Needle-wound coils of 92 turns turn round at the ends of a motor's stator teeth, and this cap carries the wire there and keeps it from sliding in or out. Taking radii from the motor's axis and heights from the stack's end face, the tooth is 7 mm wide and ends at the slots' floor at 40.9 mm, the coil lies between 24.6 and 40.3 mm and builds up 1.6 mm at its inner end and 5.8 mm at its outer end, insulating cuffs 2.8 mm high stand on both sides of the tooth and along the slots' floor, and a connection ring rests on the caps at 11 mm, with four lugs 7.4 mm wide that reach 3 mm down between neighbouring caps' outer walls. The 44 mm rotor bore must stay clear, the housing is 88 mm inside at the stack's front end, a spigot 86.6 mm inside reaches over the caps' top 1.5 mm at the rear end, neighbouring teeth are 30° away, and 480,000 caps a year will run at winding temperature.

At 480,000 a year the cap has to fall out of a simple mould. It is PBT-GF30, parted at its foot, with every wall drawn in one direction.

A saddle 7 mm wide and 4.5 mm high continues the tooth between the cuffs. Its top edges have a 1.5 mm radius, so the 0.67 mm wire is not bent sharply.

The coil's outer end reaches 4.5 + 5.8 = 10.3 mm, so the end walls are 11 mm high and also carry the connection ring. The outer wall is 14 mm wide, because the coil is thickest there. A much wider one would bar the ring's lugs, which have about 0.4 mm to spare on each side. The inner one keeps to the tooth's 7 mm and leaves the needle its way.

A pocket under the saddle leaves about 1.3 mm at the sides and 1.5 mm on top, which avoids a thick lump that would sink on cooling.

The model, in build123d:

```python
"""Tooth cap. Its saddle stands between the liners' cuffs."""

from build123d import *

CORE_DRAFT = 2
TOOTH_WIDTH = 7
TOOTH_ROOT = 40.9
COIL_IN = 24.6
COIL_OUT = 40.3
SADDLE_HEIGHT, SADDLE_RADIUS, CAP_IN, CAP_HEIGHT, CAP_WALL, CAP_WIDTH = 4.5, 1.5, 22.6, 11, 1.3, 14

with BuildPart() as cap:
    with BuildSketch(Plane.YZ.offset(CAP_IN + CAP_WALL / 2)) as saddle:
        Rectangle(TOOTH_WIDTH, SADDLE_HEIGHT, align=(Align.CENTER, Align.MIN))
        fillet(saddle.vertices().group_by(Axis.Y)[-1], SADDLE_RADIUS)
    extrude(amount=TOOTH_ROOT - CAP_IN)
    with BuildSketch():
        with Locations((CAP_IN, 0)):
            Rectangle(COIL_IN - CAP_IN - 0.3, TOOTH_WIDTH, align=(Align.MIN, Align.CENTER))
        with Locations((TOOTH_ROOT, 0)):
            RectangleRounded(CAP_WALL, CAP_WIDTH, 0.5, align=(Align.MIN, Align.CENTER))
    extrude(amount=CAP_HEIGHT, taper=0.7)
    with BuildSketch():
        with Locations(((COIL_IN + COIL_OUT) / 2, 0)):
            RectangleRounded(COIL_OUT - COIL_IN, TOOTH_WIDTH - 2 * CAP_WALL, 0.5)
    extrude(amount=SADDLE_HEIGHT - 1.5, taper=CORE_DRAFT, mode=Mode.SUBTRACT)

result = cap.part
```
